- This part sits hidden under the base of a swivelling bench vise and clamps the vise to that base when two screws are tightened from above.
- Heights count from the bench top, radii from the swivel axis.
- The base has a recess of 59 mm radius up to height 12. There a shoulder begins, with an opening of 54 mm radius and its top at height 20.
- The ring pulls up against the shoulder's underside and is centred in the opening.
- Two M10 x 1.5 screws come down 44 mm either side of the axis, their tips at height 1.5. Each pulls up to 4 kN.
- The vise's foot reaches down to height 17.5 and must not be touched, or the clamping force is lost.
- Slackened, the ring sinks about 0.4 mm and turns with the vise.
- 20,000 a year, at low cost.

Two screws must lift a ring evenly against a shoulder, inside a space only 59 mm in radius. Grey iron is cheap and stiff enough, and an open ring can be sand cast without a core.

The flange is 57.5 mm in radius and 10.5 mm thick, and bears on the shoulder at height 12. Above it a turned spigot of 53.8 mm radius centres the ring with 0.2 mm of play all round. The top stops at 16.5, which leaves 1 mm to the foot, and the underside at 1.5, so the slack ring can sink without reaching the bench.

That height gives 15 mm of M10 thread, 1.5 diameters, which suits iron. The screws lie inside the ring's 46 mm bore radius, so two bosses of 11 mm radius grow inwards to carry them. The rest of the bore stays open and saves iron. Only the top and the step are turned, and the bosses tapped.

The model, in build123d:

```python
"""Clamp ring."""

from functools import cache
from build123d import *

DRAFT = 1.5
STOCK = 2
FOOT_BOTTOM = 20
SPIGOT_H = 2.5
M10 = 10
OPENING_R = 54
SHOULDER = 12
CHAMFER = 0.6
RING_R, RING_BORE_R, RING_BOTTOM, RING_TOP, RING_PLAY, BOSS_R = 57.5, 46, 1.5, FOOT_BOTTOM - SPIGOT_H - 1, 0.2, 11
SPIGOT_R = OPENING_R - RING_PLAY  # of the ring's spigot, and of the foot's, which reaches SPIGOT_H below FOOT_BOTTOM
LOCK_Y = 44


def outline(*corners, on=Plane.XZ):
    """A sketch through corners (u, v) or (u, v, radius)."""
    with BuildSketch(on) as sketch:
        Polygon(*(c[:2] for c in corners), align=None)
        for u, v, *radius in corners:
            if radius:
                fillet(sketch.vertices().sort_by_distance((u, v))[0], radius[0])
    return sketch.sketch


def bossed_room(top, bottom, boss, lean):
    """The ring's open bore, between the bosses of the two screws."""
    with BuildSketch(Plane.XY.offset(top)) as room:
        Circle(RING_BORE_R)
        with Locations((0, -LOCK_Y), (0, LOCK_Y)):
            Circle(boss, mode=Mode.SUBTRACT)
        fillet(room.vertices().filter_by(lambda v: abs(v.Y) > 20), 6)
    walls = extrude(room.sketch, bottom - top, mode=Mode.PRIVATE).solid()
    return walls.draft(walls.faces().sort_by(Axis.Z)[1:-1], Plane.XY.offset(top), lean)


@cache
def ring_casting():
    spigot, top = SPIGOT_R + STOCK, RING_TOP + STOCK
    with BuildPart() as ring:
        revolve(outline((0, RING_BOTTOM), (RING_R, RING_BOTTOM), (RING_R - 0.4, SHOULDER + STOCK), (spigot, SHOULDER + STOCK + 1.5), (spigot - 0.2, top), (0, top)), Axis.Z)
        add(bossed_room(top, RING_BOTTOM, BOSS_R, -DRAFT), mode=Mode.SUBTRACT)
    return ring.part


with BuildPart() as ring:
    add(ring_casting())
    revolve(outline((0, RING_TOP), (SPIGOT_R - CHAMFER, RING_TOP), (SPIGOT_R, RING_TOP - CHAMFER), (SPIGOT_R, SHOULDER), (70, SHOULDER), (70, 30), (0, 30)), Axis.Z, mode=Mode.SUBTRACT)
    with Locations((0, -LOCK_Y), (0, LOCK_Y)):
        Cylinder(M10 / 2, 50, mode=Mode.SUBTRACT)

result = ring.part
```
